The left half of a small motorcycle rider, bright as chrome, is wanted for 100,000 flying toys a year, where every gram counts. It closes against a right half on the centre plane, which has 1.6 mm holes at 0.5 mm ahead and 6 mm up, and at 13 mm ahead and 14 mm up, counted from a 3.1 mm hole on the centreline of the seat's top. From that same hole, the handlebar is a 3.4 mm rod 32.1 mm ahead and 5.7 mm up, ending 13.8 mm off centre; the tank he straddles is 15.6 mm wide at 6.5 mm below the seat, and the running boards lie 13.2 mm below it. The engine under him is an arch, 32.7 mm wide at the boards and with its top 2.3 mm below the seat; its cylinders reach 17.4 mm off centre, from 8.3 to 16.7 mm ahead of the hole. He is lowered on from above and must survive crashes and splashes.

ABS takes a metallised coat well, so the half is moulded and then coated, with the glue faces masked. Arm, thigh, shin and boot all lie in one plane that leans outward by 0.6 mm for each millimetre down. That clears tank and engine, and the limbs are widest in that plane, so a two-part mould releases them.

Trunk and helmet are hollow, with walls of 1.15 mm, to save weight; draft thins the trunk's wall to 0.86 mm at the glue seam by the seat, and the channel behind the seat's peg to 0.8 mm. Two pegs of 1.5 mm line up the halves. Half of a 3 mm peg goes 2.5 mm into the seat, and a groove under the hand drops over the bar.

The half peg is widest at the glue seam, so the steel behind it must leave outward, and a plain underside of the trunk would catch that steel, as it drops 0.14 mm on that way. So the underside has a channel from the peg out to the limbs' plane, 3.2 mm wide at the peg and 4.5 mm at the plane. Its roof rises outward by 0.6°, which takes it from 0.06 mm deep at the seam to 0.35 mm at the plane; the start clears the underside where that curves up behind the peg. The channel runs on past the plane at the same slope until it comes out through the trunk's domed side, as a lip there would hold the steel.

The limbs stay solid and are more than 4 mm thick in places. They cool last and may show a sink mark under the bright coat, so the first shots need a look there.

The part in CadQuery (millimetres):

```python
"""Rider left. x points forward, y to his left and z up; the seat's hole is at x = RIDER_PEG_X, y = 0, z = SEAT_Z, not at the origin."""

import math
import cadquery as cq

DRAFT = 1
BAR_X, BAR_Z, BAR_D, BAR_Y = 19.6, 62.2, 3.4, 13.8
SEAT_Z = 56.5
RIDER_PEG_X = -12.5
RIDER_PEG_D = 3
PEG_CHANNEL = [(-1, 3.1, 0.21), (15, 4.8, 0.38)]  # (y, width, height of the roof over the seat), from short of the seam to beyond the dome
LIMB_Y, LIMB_Z, LIMB_SPLAY_X, LIMB_SPLAY_Z = 10.3, 62, 0.13, -0.6
TORSO = [(-19, 61.5, 4.5), (-12.5, 69, 9), (1.5, 76.8, 5), (7, 72, 3), (3.5, 66.5, 4), (-5, 63, 4), (-8, SEAT_Z, 3), (-15.5, SEAT_Z, 3.5)]
THIGH = [(-16.4, 62, 1.2, 0.9), (-14.6, 62, 3.3, 2.1), (-10, 61.8, 4.1, 2.4), (-5, 61.3, 3.6, 2.2), (-0.5, 60.6, 3, 2.1), (2.2, 60, 2.2, 1.7), (3.4, 59.7, 0.8, 0.6)]
SHIN = [(1.6, 61, 1, 0.8), (0, 59.4, 2.5, 2), (-3.6, 56, 2.9, 2.2), (-7, 52.8, 2.4, 2), (-8.6, 51.3, 2.6, 2.1), (-11.4, 48.9, 2.2, 1.8), (-12.8, 47.7, 0.9, 0.7)]
BOOT = [(-12.8, 50.4, 0.9, 0.7), (-11.8, 49.2, 2.1, 1.9), (-9.8, 47.2, 2.2, 2.1), (-7.8, 45.4, 1.7, 2), (-6.6, 44.5, 0.8, 0.9)]
ARM = [(0.2, 74.4, 1.2, 1), (1, 72.4, 3, 2.5), (2.8, 68.8, 2.8, 2.3), (5.6, 65.4, 2.4, 2.1), (9.3, 63.7, 2.3, 2.1), (12.4, 63.5, 2, 1.9), (14.2, 63.7, 2.3, 2.2),
       (16, 64.1, 1.7, 1.7), (18.4, 64.6, 2.2, 2.2), (21, 64.5, 2.3, 2.3), (22.8, 63.8, 1.8, 1.9), (23.7, 63.3, 0.8, 0.9)]
NECK, NECK_D = [(2.5, 72.5), (7.5, 77)], 5.4
HELMET_X, HELMET_Z, HELMET_L, HELMET_R, HELMET_PITCH = 10, 78.8, 7.8, 6.1, 28
VISOR = [(-1.5, -1, 0.5), (9, -1.6, 0.5), (9, 4.2, 0.5), (2.5, 3, 1)]
CHIN = [(-1, -3, 0.5), (2, -7, 0.5), (9, -7, 0.5), (9, -2.8, 0.5)]
EAR_AT, EAR_D, CREST_Y = (-2.6, -2.4), 3.6, 1.2
RIDER_WALL, DOWELS, DOWEL_D = 1.15, [(-12, 62.5), (0.5, 70.5)], 1.6


def slope(angle):
    return math.tan(math.radians(angle))


def outline(corners):
    """A polygon through corners (x, y, radius)."""
    if sum(a[0] * b[1] - b[0] * a[1] for a, b in zip(corners, corners[1:] + corners[:1])) < 0:
        corners = corners[::-1]
    arcs, ends = [], []
    for k, (x, y, r) in enumerate(corners):
        corner = cq.Vector(x, y, 0)
        back, ahead = ((cq.Vector(*corners[(k + step) % len(corners)][:2], 0) - corner).normalized() for step in (-1, 1))
        half = back.getAngle(ahead) / 2
        start, end = (corner + way * (r / math.tan(half)) for way in (back, ahead))
        crown = corner + (back + ahead).normalized() * (r / math.sin(half) - r)
        ends.append((start, end))
        arcs.append(cq.Edge.makeThreePointArc(start, crown, end))
    edges = []
    for k, arc in enumerate(arcs):
        edges += [arc, cq.Edge.makeLine(ends[k][1], ends[(k + 1) % len(corners)][0])]
    return cq.Face.makeFromWires(cq.Wire.assembleEdges(edges))


def closed_spline(points):
    return cq.Wire.assembleEdges([cq.Edge.makeSpline(points, periodic=True, parameters=list(range(len(points) + 1)))])


HELMET_PLACE = cq.Location(cq.Vector(HELMET_X, 0, HELMET_Z), cq.Vector(0, 1, 0), HELMET_PITCH)


def limb_y(x, z):
    return LIMB_Y + LIMB_SPLAY_X * x + LIMB_SPLAY_Z * (z - LIMB_Z)


def on_limb_plane(x, z, out=0):
    return cq.Vector(x, limb_y(x, z) + out, z)


def limb(rows):
    """A loft through oval sections that are widest in the limb plane."""
    sections = []
    for k, (x, z, wide, thick) in enumerate(rows):
        before, after = rows[max(k - 1, 0)], rows[min(k + 1, len(rows) - 1)]
        side = cq.Vector(before[1] - after[1], after[0] - before[0], 0).normalized() * wide
        turns = [math.radians(a) for a in range(-90, 270, 45)]
        sections.append(closed_spline([on_limb_plane(x + side.x * math.cos(a), z + side.y * math.cos(a), thick * math.sin(a)) for a in turns]))
    return cq.Solid.makeLoft(sections)


def torso(wall=0):
    """The left half of the trunk: upright sides up to the limb plane, and a dome over it."""
    rim = outline(TORSO).outerWire()
    if wall:
        rim = cq.Face.makeFromWires(rim.offset2D(-wall, "intersection")[0]).outerWire()
    points = [rim.positionAt(k / 40) for k in range(40)]
    middle = sum(points, cq.Vector(0, 0, 0)) * (1 / len(points))

    def ring(size, out):
        scaled = [middle + (p - middle) * size for p in points]
        return closed_spline([on_limb_plane(p.x, p.y, out - wall) for p in scaled])

    # Inside and outside are both drafted toward the seam.
    outward = [(points[(k + 1) % 40] - points[k - 1]).cross(cq.Vector(0, 0, 1)).normalized() for k in range(40)]
    way = math.copysign(1, outward[0].dot(points[0] - middle)) * (1 if wall else -1)
    seam = [p + normal * (way * limb_y(p.x, p.y) * slope(0.75)) for p, normal in zip(points, outward)]
    sides = cq.Solid.makeLoft([closed_spline([cq.Vector(p.x, -wall, p.y) for p in seam]), ring(1, 0)], True)
    dome = cq.Solid.makeLoft([ring(1, 0), ring(0.94, 0.9), ring(0.78, 1.7), ring(0.55, 2.2), ring(0.25, 2.45)])
    return cq.Workplane(obj=sides.fuse(dome))


def helmet_shell(grow=0):
    """An egg along x, about its middle."""
    ball = cq.Workplane().sphere(HELMET_R + grow).rotate((0, 0, 0), (0, 0, 1), 200).rotate((0, 0, 0), (1, 0, 0), 90)
    stretch = (HELMET_L + grow) / (HELMET_R + grow)
    return cq.Workplane(obj=ball.val().transformGeometry(cq.Matrix([[stretch, 0, 0, 0], [0, 1, 0, 0], [0, 0, 1, 0]])))


def helmet():
    body = helmet_shell()
    for patch, proud in ((VISOR, 0.45), (CHIN, 0.6)):
        pad = (
            cq.Workplane(obj=cq.Solid.extrudeLinear(outline(patch), cq.Vector(0, 0, 9.5), DRAFT))
            .mirror("XY")
            .rotate((0, 0, 0), (1, 0, 0), 90)
            .translate((0, -0.5, 0))
        )
        body = body.union(helmet_shell(proud).intersect(pad))
    crest = cq.Workplane("XZ").polyline([(-10, 0), (0, 0), (3.5, 8), (-10, 8)]).close().extrude(CREST_Y, both=True)
    body = body.union(helmet_shell(0.3).intersect(crest))
    body = body.union(cq.Solid.makeCone(EAR_D / 2 + 0.3, EAR_D / 2, 3, cq.Vector(EAR_AT[0], HELMET_R - 3.1, EAR_AT[1]), cq.Vector(0, 1, 0)))
    return body.val().moved(HELMET_PLACE)


def along_y(x, z, d, y0, y1):
    """A peg or its hole across the rider, d across at y1 and wider toward y0."""
    return cq.Workplane(obj=cq.Solid.makeCone(d / 2 + abs(y1 - y0) * slope(DRAFT), d / 2, abs(y1 - y0), cq.Vector(x, y0, z), cq.Vector(0, y1 - y0, 0)))


def peg_channel():
    """The way out, along the trunk's underside, for the steel behind the half peg."""
    return cq.Solid.makeLoft([cq.Wire.makePolygon([cq.Vector(RIDER_PEG_X + side * width / 2, y, SEAT_Z + z)
                                                   for side, z in ((-1, -1), (1, -1), (1, roof), (-1, roof))], close=True)
                              for y, width, roof in PEG_CHANNEL], True)


def rider_half():
    half = cq.Workplane(obj=torso().val().fuse(helmet(), *(limb(rows) for rows in (THIGH, SHIN, BOOT, ARM)))).clean()
    nape, skull = (cq.Vector(x, 0, z) for x, z in NECK)
    neck = cq.Workplane(cq.Plane(nape, cq.Vector(0, -1, 0), skull - nape)).circle(NECK_D / 2).extrude((skull - nape).Length)
    peg = cq.Workplane("XY", origin=(RIDER_PEG_X, 0, SEAT_Z - 2.5)).circle(RIDER_PEG_D / 2).extrude(3.3)
    half = half.union(neck).cut(peg_channel()).union(peg)
    half = half.cut(torso(RIDER_WALL)).cut(cq.Workplane(obj=helmet_shell(-RIDER_WALL).val().moved(HELMET_PLACE)))
    boss_limit = torso(RIDER_WALL / 2)
    for x, z in DOWELS:
        half = half.union(along_y(x, z, DOWEL_D + 2.2, limb_y(x, z) + 3, 0).intersect(boss_limit))
    half = half.cut(along_y(BAR_X, BAR_Z, BAR_D + 0.05, 2, BAR_Y + 2))
    return half.intersect(cq.Workplane().box(100, 50, 200, centered=(True, False, True)))


result = rider_half()
for x, z in DOWELS:
    result = result.union(along_y(x, z, DOWEL_D - 0.08, 0, -2))
```
